On the middle stand of a wall printer, a block behind the post carries the joint of a rail. It has no screws into the post: it's held by being squeezed against it from the front, and that front half is your part. The post is 50 mm wide and 25 mm deep, with 1.5 mm rounded edges and two 6 mm T-slots in its front face, 12.5 mm each side of the middle. The block has four M5 threads, 31 mm each side of the post's middle and 12 mm above and below your datum height. The post ends 23 mm above the datum. The block must not slip under 270 N downward from the machine's moving part; take friction as 0.15. The part should also stay at its height while the block is being fitted. 600 a year.

The four screws have to pass beside the post, so the part is a beam over its edges. A flat plate does it: S235, 5 mm thick, 78 x 44 mm, laser-cut and zinc plated. Two more 5.5 mm holes over the slots let it be screwed to the post first, so it holds its height.

Bending sets the tightening torque. At 1.5 N m each M5 pulls about 1,500 N. Two of them act 7.5 mm outside the post's flat face and bend the plate with 22,500 N mm. At the section through a slot hole, 38.5 x 5 mm, that is 140 MPa. The usual 4.5 N m would give three times that and fold the plate, as S235 yields at 235.

Four screws then squeeze with 6,000 N, and friction on the block alone holds 900 N against 270. Screws this lightly tightened need thread locker.

The part in FreeCAD (millimetres):

```python
"""Clamp plate."""

import FreeCAD as App
import Part
from FreeCAD import Vector

CLEAR = {3: 3.4, 4: 4.5, 5: 5.5}
CELL = 25
SLOT_AT = CELL / 2
CLAMP_PLATE = (78, 44, 5)
CLAMP_PLATE_Z = -11
CLAMP_SCREWS = [(x, CLAMP_PLATE_Z + z) for x in (-31, 31) for z in (-12, 12)]

length, width, thickness = CLAMP_PLATE
plate = Part.makeBox(length, width, thickness, Vector(-length / 2, -width / 2, 0))
corners = [e for e in plate.Edges if abs(e.CenterOfMass.z - thickness / 2) < 1e-6]
plate = plate.makeFillet(3, corners)

holes = [(x, z - CLAMP_PLATE_Z) for x, z in CLAMP_SCREWS] + [(-SLOT_AT, 0), (SLOT_AT, 0)]
for x, y in holes:
    plate = plate.cut(Part.makeCylinder(CLEAR[5] / 2, thickness + 2, Vector(x, y, -1)))

result = plate
Part.show(result)
```
